This is the fixed body of a 100 mm positioning stage carrying 170 kg; 800 are needed a year. Measured from the middle of its mounting face, x along the travel, it holds two 9 mm rails, 280 long, at y ±29, z 10, each on fourteen M3 screws at 20 mm pitch, one against a reference edge. Sealing strips 17 mm wide lie at y ±29, z 37, over 3 × 1.5 mm magnets, and 8 mm carriage necks pass at y ±29. A separate cover, held by the end caps, carries the strips' inner edges on lips that end at y ±24. Moving parts reach y ±39.25 up to z 28.5, and down to z 6.7 within y ±18.2. End caps meet it at x ±145.5 with M4 screws at (y, z) ±42.5, 32 and ±35, 6.2, and 4 mm dowels at ±25, 5. M5 screws enter from below at x ±37.5 and ±112.5, y ±37.5; toe clamps and sensors grip the sides at z 5.7 and 22.9.

Nearly everything here runs the full length, undercuts included, so I extrude it in 6063-T6 and machine only what must be accurate or threaded.

The floor is 6 mm thick, which leaves 0.7 mm under the moving parts. Ribs beside it come out of the die 11 mm high and are milled to 10 for the rails. One seat is 9.3 mm wide, so its rail can be pushed against the inner shoulder; the other is 9.6 mm and lets its rail follow the carriage.

The inner walls stand at y ±40.5, 1.25 mm clear of the moving parts. Above, lips reach in to y ±34. That gives each neck 1 mm and the strip 3.5 mm of overlap, with a 1.5 mm deep ledge for the magnet. A small bead under each lip thickens the wall round the upper end screws.

The M5 holes are blind, threaded 7.5 mm deep under the ribs, so no mounting screw enters the channel. The side slots have 3.8 mm mouths and are 7 mm high inside.

The model, in build123d:

```python
"""Base."""

import math
from build123d import *

WIDTH = 95
DECK_Z = 37  # top of the base, on which the strips lie
TRACK_Y = 29  # middle of each strip, slot and rail
PITCH = {2.5: 0.45, 3: 0.5, 4: 0.7, 5: 0.8, 6: 1}
TAP_LEAD, CHIP_ROOM = 2, 2  # pitches of thread past a screw's tip, and of drilled hole past the thread
SHORT_ROOM = 1.6  # pitches of drilled hole past the thread where the metal is thin
DRILL_POINT = 118
LEAD_IN = 0.4  # chamfer at the mouth of a seat
BASE_L = 291
WALL_Y = 40.5  # inside of the side walls
FLOOR_Z, TROUGH_Y, RIB_Z = 6, 21, 11  # floor under the screw and ribs under the rails
SLOT_W = 10  # opening under each strip
LIP_Z = 34  # underside of the lips of base and cover
BOSS_Y, BOSS_Z, BOSS_FOOT_Z = 38.6, 31, 28.6  # bead that takes the upper end screws
TEE_Z = (5.7, 22.9)  # middle of the toe clamp slot and of the sensor slot
TEE_MOUTH, TEE_LIP = 3.8, 1.5
TEE_H, TEE_DEPTH = 7, 4.5
EDGE_R, DIE_R = 1.2, 0.4
MOUNT_HOLES = [(x, y) for x in (-112.5, -37.5, 37.5, 112.5) for y in (-37.5, 37.5)]  # blind M5 in the underside, on a 75 grid
MOUNT_THREAD = 7.5
END_SCREWS = [(side * y, z) for y, z in ((42.5, 32), (35, 6.2)) for side in (-1, 1)]
END_SCREW_L = 16
END_BORE_DEPTH = 4.6
DOWELS = [(-25, 5), (25, 5)]
DOWEL_SUNK = 7.5
DOWEL_PRESS_D = 3.98
RAIL_W = 9
RAIL_PITCH = 20
RAIL_HOLES = 14
RAIL_Z, SEAT_RELIEF = 10, 0.3  # milled seat, and the room beside a rail that is no reference edge
RAIL_SCREWS = [((k - (RAIL_HOLES - 1) / 2) * RAIL_PITCH, y) for y in (-TRACK_Y, TRACK_Y) for k in range(RAIL_HOLES)]
STRIP_W = 17
MAGNET_T = 1.5
MAGNET_SHOW = 0.2
LEDGE = STRIP_W / 2 + MAGNET_SHOW  # from the track to the back of each magnet's ledge
CAP_T = 11.5
END_THREAD = END_SCREW_L - CAP_T + END_BORE_DEPTH + TAP_LEAD * PITCH[4]
UP = (Align.CENTER, Align.CENTER, Align.MIN)


def symmetric(half):
    """A face from its right half: corners (across, up, radius), listed from the bottom upward."""
    corners = half + [(-u, v, r) for u, v, r in reversed(half)]
    with BuildSketch() as face:
        Polygon(*[c[:2] for c in corners], align=None)
        for radius in sorted({c[2] for c in corners} - {0}):
            fillet(near(face, [c[:2] for c in corners if c[2] == radius]), radius)
    return face.sketch


def near(sketch, points):
    return [sketch.vertices().sort_by_distance((*p, 0))[0] for p in points]


def on_end(x, way, points):
    """Places on an end face at x that looks along way, for points (y, z)."""
    return [Location((x, y, z), (0, 90 * way, 0)) for y, z in points]


def on_top(z, points):
    return [Location((x, y, z)) for x, y in points]


def point_length(d):
    return d / 2 / math.tan(math.radians(DRILL_POINT / 2))


def blind_hole(d, depth, core, drilled, mouth=0):
    """A hole down from z = 0: d across to depth, then the drill's core to drilled, and its point."""
    rim = [(d / 2 + mouth, 0), (d / 2, -mouth)] if mouth else [(d / 2, 0)]
    with BuildPart() as hole:
        with BuildSketch(Plane.XZ):
            Polygon((0, 0), (0, -drilled - point_length(core)), *dict.fromkeys([(core / 2, -drilled), (core / 2, -depth)]), (d / 2, -depth), *reversed(rim), align=None)
        revolve(axis=Axis.Z)
    return hole.part


def tapped(d, depth, room=CHIP_ROOM):
    return blind_hole(d, depth, d - PITCH[d], depth + room * PITCH[d])


def reamed(d, depth, room=0.6):
    return blind_hole(d, depth, round(d - 0.2, 1), depth + room, LEAD_IN)


def base_section(stock=0):
    """The extrusion, with stock under the mounting face."""
    side, lip, back = WIDTH / 2, WIDTH / 2 - TEE_LIP, WIDTH / 2 - TEE_DEPTH
    slots = []
    for z in TEE_Z:
        lower = [(side, -TEE_MOUTH / 2), (lip, -TEE_MOUTH / 2), (lip, -TEE_H / 2), (back, -TEE_H / 2)]
        slots += [(y, z + v, DIE_R) for y, v in lower] + [(y, z - v, DIE_R) for y, v in reversed(lower)]
    slot_y, ledge_y, ledge_z = TRACK_Y + SLOT_W / 2, TRACK_Y + LEDGE, DECK_Z - MAGNET_T
    return symmetric(
        [(side, -stock, 0), *slots, (side, DECK_Z, EDGE_R), (ledge_y, DECK_Z, 0), (ledge_y, ledge_z, 0), (slot_y, ledge_z, DIE_R), (slot_y, LIP_Z, DIE_R)]
        + [(BOSS_Y, LIP_Z, EDGE_R), (BOSS_Y, BOSS_Z, EDGE_R), (WALL_Y, BOSS_FOOT_Z, EDGE_R), (WALL_Y, RIB_Z, EDGE_R), (TROUGH_Y, RIB_Z, DIE_R), (TROUGH_Y, FLOOR_Z, EDGE_R)]
    )


def rail_seats():
    """From y to y. The near rail is the master and bears on its inner shoulder."""
    inner, outer = TRACK_Y - RAIL_W / 2, TRACK_Y + RAIL_W / 2 + SEAT_RELIEF
    return [(-outer, -inner), (inner - SEAT_RELIEF, outer)]


with BuildPart() as base:
    extrude(Plane.YZ * base_section(), amount=BASE_L / 2, dir=(1, 0, 0), both=True)
    for y0, y1 in rail_seats():
        with Locations((0, (y0 + y1) / 2, RAIL_Z)):
            Box(BASE_L, y1 - y0, RIB_Z - RAIL_Z, align=UP, mode=Mode.SUBTRACT)
    with Locations(on_top(RAIL_Z, RAIL_SCREWS)):  # M3, tapped through from below
        Hole(3 / 2, RAIL_Z)
    with Locations([Location((x, y, 0), (180, 0, 0)) for x, y in MOUNT_HOLES]):
        add(tapped(5, MOUNT_THREAD, SHORT_ROOM), mode=Mode.SUBTRACT)
    for way in (-1, 1):
        with Locations(on_end(way * BASE_L / 2, way, END_SCREWS)):
            add(tapped(4, END_THREAD), mode=Mode.SUBTRACT)
        with Locations(on_end(way * BASE_L / 2, way, DOWELS)):
            add(reamed(DOWEL_PRESS_D, DOWEL_SUNK + 1, 0), mode=Mode.SUBTRACT)

result = base.part
```
